Where three motor leads leave an aluminium base, something has to keep liquid resin from running out while it is cast under vacuum and sets, and afterwards it stays there in sea water. The leads are 3 mm thick, in a row 4.2 mm apart, and pass an oblong seat 6.4 mm wide, 14.8 mm long and 4 mm deep from the outer face; the innermost 1.5 mm of the seat is widened to 7.6 by 16 mm, and beyond it the slot narrows to 5.6 mm. It goes in from outside over leads that are already soldered at their inner ends, must stay put by itself, and is needed 2,000 times a year.

Sealing three round leads and an oblong wall at once calls for something soft, so this is one block of EPDM, which stands sea water. Its shape needs a mould, and a simple two-plate one will do.

The block is 6.8 mm wide in the 6.4 mm seat, and its holes are 2.7 mm for 3 mm leads. The wall between lead and seat shrinks from 2.05 to 1.7 mm, a squeeze of a sixth. Rubber keeps its volume, so the block is only 3.5 mm long and has 0.5 mm to lengthen into.

A lip 7.4 mm wide and 1.4 mm high snaps into the widened end of the seat and holds the block there. Its 0.5 mm chamfer leads it in. The mould parts at the lip's shoulder, which keeps flash off the sealing band. The holes are countersunk at the inner face.

The part in CadQuery (millimetres):

```python
"""Lead grommet. Drawn unsqueezed; its origin is the middle of its inner face, where the lip is and the leads enter."""

import cadquery as cq

LEAD_IN = 0.3
LEAD_PITCH = 4.2
LEAD_R = 19  # from the motor's axis; the grommet is drawn about its own middle, and its shape doesn't depend on this
LEAD_SPOTS = [(LEAD_R, k * LEAD_PITCH) for k in (-1, 0, 1)]
GROMMET_SEAT_W = 6.4
GROMMET_H = 3.5  # squeezed, it lengthens until it reaches from the seat's shoulder to the base's outer face
LIP_W, LIP_H, LIP_CHAMFER = 7.4, 1.4, 0.5
GROMMET_SQUEEZE, GROMMET_HOLE_D = 0.2, 2.7  # a side, and round each lead: its walls give a sixth


def lead_slot(width):
    """The oblong round the three leads."""
    return cq.Workplane("XY").slot2D(2 * LEAD_PITCH + width, width, 90)


grommet = (
    lead_slot(GROMMET_SEAT_W + 2 * GROMMET_SQUEEZE)
    .extrude(-GROMMET_H)
    .union(lead_slot(LIP_W).extrude(-LIP_H))
    .faces(">Z")
    .edges()
    .chamfer(LIP_CHAMFER)
    .faces(">Z")
    .workplane(origin=(0, 0, 0))
    .pushPoints([(0, y) for _, y in LEAD_SPOTS])
    .cskHole(GROMMET_HOLE_D, GROMMET_HOLE_D + 2 * LEAD_IN, 90)
)

result = grommet
```
